- Carries torque from the first carrier of a two-stage planetary reducer to the three planets of the second stage.
- Datum: its front end.
- Planets: 32 teeth, module 0.5, 20°, unshifted, 12.15 mm from the axis, from 0.1 to 8.1 mm.
- First carrier: a steel plate 2.8 mm thick, from 11.15 to 13.95 mm, fixed to the sun.
- Between them it passes a washer with a 10 mm bore. It has no bearing and must be free to centre itself between the planets.
- A 2.02 mm shaft runs through its middle at another speed, without contact.
- Torque at stall: 4.7 N m, either way; up to 480 rpm. Greased.
- A year's need is 3,000.

The sun has 16 teeth, shifted by 0.3 to suit the 12.15 mm centres. It is hobbed from end to end, so the hob needs no run-out groove and the same teeth serve as the spline that drives it. Over the last 2.8 mm they are turned down from 9.3 to 8.5 mm. The step stops the carrier plate, and the reduced tips, ground after hardening, make the tight fit that centres it.

A 2.7 mm bore clears the inner shaft by 0.34 mm all round. The weakest section is the tube under the tooth roots, 7.05 mm outside. At 4.7 N m it sees about 70 MPa in shear. The teeth decide the material, 16MnCr5, case-hardened. The tips pass the washer with 0.35 mm to spare all round, which lets the sun find its own centre.

The part in CadQuery (millimetres):

```python
"""Second sun."""

from math import acos, cos, degrees, pi, radians, sin, tan
import cadquery as cq

LEAD_IN = 0.3
MODULE, PRESSURE_ANGLE = 0.5, 20
SUN_TEETH = 16
SHIFT = 0.3  # of the suns and the ring
SUN_THINNING = 0.005
TOOTH_DEPTH, ROOT_ROUND = 2.25 * MODULE, 0.38 * MODULE
SUN_D = MODULE * (SUN_TEETH + 2 + 2 * SHIFT)
OUTPUT_FACE = 8
WASHER_T = 0.2
END_PLAY = 0.05
SUN_WASHER_T = 0.5
SUN_WASHER_SUNK = 0.3
MAIN_W = 5
LIP_T = 1.4
MAIN_SETBACK = 0.1
CAGE_PLATE_T = 2.5
POST_H = OUTPUT_FACE + 2 * (WASHER_T + END_PLAY)
CARRIER_T = 2.8
SPLINE_D = 8.5
SUN_BORE = 2.7
RING_AT = LIP_T
FRONT_MAIN_AT = RING_AT + MAIN_SETBACK
CAGE_AT = FRONT_MAIN_AT + MAIN_W
REAR_MAIN_AT = CAGE_AT + POST_H
CAGE_PLATE_END = REAR_MAIN_AT + CAGE_PLATE_T
SUN_WASHER_AT = CAGE_PLATE_END - SUN_WASHER_SUNK
CARRIER_AT = SUN_WASHER_AT + SUN_WASHER_T + 2 * END_PLAY
SECOND_SUN_AT = CAGE_AT + 3 * END_PLAY
SECOND_SUN_L = CARRIER_AT + CARRIER_T - SECOND_SUN_AT


def polar(r, angle):
    return r * cos(radians(angle)), r * sin(radians(angle))


def turned(outline):
    """A turned piece, from the (diameter, z) corners of its section."""
    return (
        cq.Workplane("XZ")
        .polyline([(d / 2, z) for d, z in outline])
        .close()
        .revolve(360, (0, 0, 0), (0, 1, 0))
    )


def gear_section(teeth, shift, thinning, outer_d, inner_d, inner_round=0, outer_round=0, turn=0):
    """Involute teeth between two diameters, rounded over the given heights; the first is centred on the angle turn."""
    alpha, step = radians(PRESSURE_ANGLE), 360 / teeth
    pitch_r = MODULE * teeth / 2
    base_r, low, high = pitch_r * cos(alpha), inner_d / 2 + inner_round, outer_d / 2 - outer_round
    involute = lambda a: tan(a) - a
    half = (MODULE * (pi / 2 + 2 * shift * tan(alpha)) - thinning) / 2 / pitch_r + involute(alpha)
    flank_angle = lambda r: degrees(half - involute(acos(min(base_r / r, 1))))
    radii = [low + (high - low) * k / 6 for k in range(7)]
    section = cq.Workplane("XY").moveTo(*polar(low, turn - flank_angle(low)))
    for middle in (turn + k * step for k in range(teeth)):
        rising = [polar(r, middle - flank_angle(r)) for r in radii]
        falling = [polar(r, middle + flank_angle(r)) for r in reversed(radii)]
        section = (
            section
            .spline(rising[1:], includeCurrent=True)
            .threePointArc(polar(outer_d / 2, middle), falling[0])
            .spline(falling[1:], includeCurrent=True)
            .threePointArc(polar(inner_d / 2, middle + step / 2), polar(low, middle + step - flank_angle(low)))
        )
    return section.close()


def sun_section():
    return gear_section(SUN_TEETH, SHIFT, SUN_THINNING, SUN_D, SUN_D - 2 * TOOTH_DEPTH, ROOT_ROUND)


SECOND_SUN_OUTSIDE = [
    (SUN_D - 2 * LEAD_IN, 0), (SUN_D, LEAD_IN), (SUN_D, SECOND_SUN_L - CARRIER_T), (SPLINE_D, SECOND_SUN_L - CARRIER_T),
    (SPLINE_D, SECOND_SUN_L - LEAD_IN), (SPLINE_D - 2 * LEAD_IN, SECOND_SUN_L)]

sun = turned([(SUN_BORE, 0), *SECOND_SUN_OUTSIDE, (SUN_BORE, SECOND_SUN_L)])
sun = sun.intersect(sun_section().extrude(SECOND_SUN_L))

result = sun
```
